Design the plain wheel that guides a robot's track round its front end. It has no drive, and the track only wraps half round it.

Datum: the wheel's centre.

- Axle: a fixed steel journal, 6 mm across and 22 mm long, between a 9 mm collar and a 9 mm washer.
- Track: pitch 7.9 mm, to lie as if 20 links made the full circle. The links' knuckles have a 2 mm radius about their pins. Two rows of guide horns run either side of the wheel, 22.1 mm apart at their roots, and reach 6.5 mm inward from the pin line.

The track pulls with 6 N at stall and the robot's weight adds about 2 N. Speed is 200 rpm, without grease, in classroom dust. It should fit either way round. 6,000 a year.

Twenty links of 7.9 mm set the pins on a 25.25 mm radius, so a drum of 23.22 mm radius carries the knuckles. Its width of 21.6 mm fits between the horns and leaves 0.4 mm of float on the axle.

Acetal runs dry on steel, so the wheel needs no separate bearing. I mould it with the parting line in the middle of a central web. Both faces are then alike, and it can't be fitted the wrong way round.

The bore is 6.2 mm in the middle and opens slightly toward both ends with the draft. The hub is 10 mm across. At 8 N the web can be thin: 1.8 mm, with five ribs on each face to hold the rim square and five 8 mm holes between them. The rim is about 2 mm thick at the web.

CAD program (FreeCAD, mm):

```python
"""Idler. Alike on both faces."""

import math
import FreeCAD as App
import Part
from FreeCAD import Vector

PITCH = 7.9
KNUCKLE_R = 2
TEETH = 20
PITCH_R = PITCH / 2 / math.sin(math.pi / TEETH)
DRUM_R, DRUM_W, WHEEL_WALL = PITCH_R - KNUCKLE_R - 0.03, 21.6, 1.8
WHEEL_DRAFT, WHEEL_FILLET = 0.6, 0.6
SPOKES, SPOKE_T, WEB_HOLE_D, WEB_HOLE_R = 5, 1.2, 8, 14
IDLER_HUB_D, JOURNAL_D, JOURNAL_PLAY = 10, 6, 0.2
WHEEL_LEAN = math.tan(math.radians(WHEEL_DRAFT))
O, X, Y, Z = Vector(0, 0, 0), Vector(1, 0, 0), Vector(0, 1, 0), Vector(0, 0, 1)


def polygon(points):
    return Part.Face(Part.makePolygon(points + points[:1]))


def drum_section(low, high, web=0):
    """Rim and web of a wheel: the tread is drafted both ways from z = 0, the rim's inside both ways from the web."""
    inner, under, over = DRUM_R - WHEEL_WALL - 0.2, web - WHEEL_WALL / 2, web + WHEEL_WALL / 2
    corners = [(0, under), (inner, under), (inner + (web - low) * WHEEL_LEAN, low), (DRUM_R + low * WHEEL_LEAN, low), (DRUM_R, 0),
               (DRUM_R - high * WHEEL_LEAN, high), (inner + (high - web) * WHEEL_LEAN, high), (inner, over), (0, over)]
    return polygon([Vector(x, 0, z) for x, z in corners])


def web_roots(wheel, web=0):
    """Where the hub and the rim meet the web."""
    return [e for e in wheel.Edges if abs(abs(e.CenterOfMass.z - web) - WHEEL_WALL / 2) < 0.01]


def spoke(corners):
    """A rib in the XZ plane that thins away from the web."""
    rib = polygon([Vector(x, -SPOKE_T, z) for x, z in corners]).extrude(Y * (2 * SPOKE_T))
    top = DRUM_W / 2
    foot_y = SPOKE_T / 2 + 0.1
    top_y = foot_y - top * WHEEL_LEAN
    taper = polygon([Vector(0, -foot_y, 0), Vector(0, foot_y, 0), Vector(0, top_y, top), Vector(0, -top_y, top)])
    return rib.common(taper.extrude(X * DRUM_R))


section = drum_section(-DRUM_W / 2, DRUM_W / 2)
rib = spoke([(IDLER_HUB_D / 2 - 1, 0), (DRUM_R - 1, 0), (DRUM_R - 1, DRUM_W / 4), (IDLER_HUB_D / 2 - 1, DRUM_W / 3)])
ribs = [rib, rib.mirror(O, Z)]

hub_end_r = IDLER_HUB_D / 2 - DRUM_W / 2 * math.tan(math.radians(1))
hub = [Part.makeCone(IDLER_HUB_D / 2, hub_end_r, DRUM_W / 2, O, way) for way in (Z, -Z)]
idler = section.revolve(O, Z, 360).multiFuse(hub).removeSplitter()
idler = idler.makeFillet(WHEEL_FILLET, web_roots(idler))

idler = idler.multiFuse([r.rotated(O, Z, i * 360 / SPOKES) for i in range(SPOKES) for r in ribs]).removeSplitter()

web_hole = Part.makeCylinder(WEB_HOLE_D / 2, 2 * WHEEL_WALL, Vector(WEB_HOLE_R, 0, -WHEEL_WALL))
idler = idler.cut([web_hole.rotated(O, Z, (i + 0.5) * 360 / SPOKES) for i in range(SPOKES)])

bore_r = (JOURNAL_D + JOURNAL_PLAY) / 2
for way in (Z, -Z):
    idler = idler.cut(Part.makeCone(bore_r, bore_r + DRUM_W / 2 * WHEEL_LEAN, DRUM_W / 2, O, way))
for way in (Z, -Z):
    idler = idler.cut(Part.makeCone(JOURNAL_D / 2, JOURNAL_D / 2 + 0.6, 0.6, way * (DRUM_W / 2 - 0.6), way))  # lead-in

result = idler
Part.show(result)
```
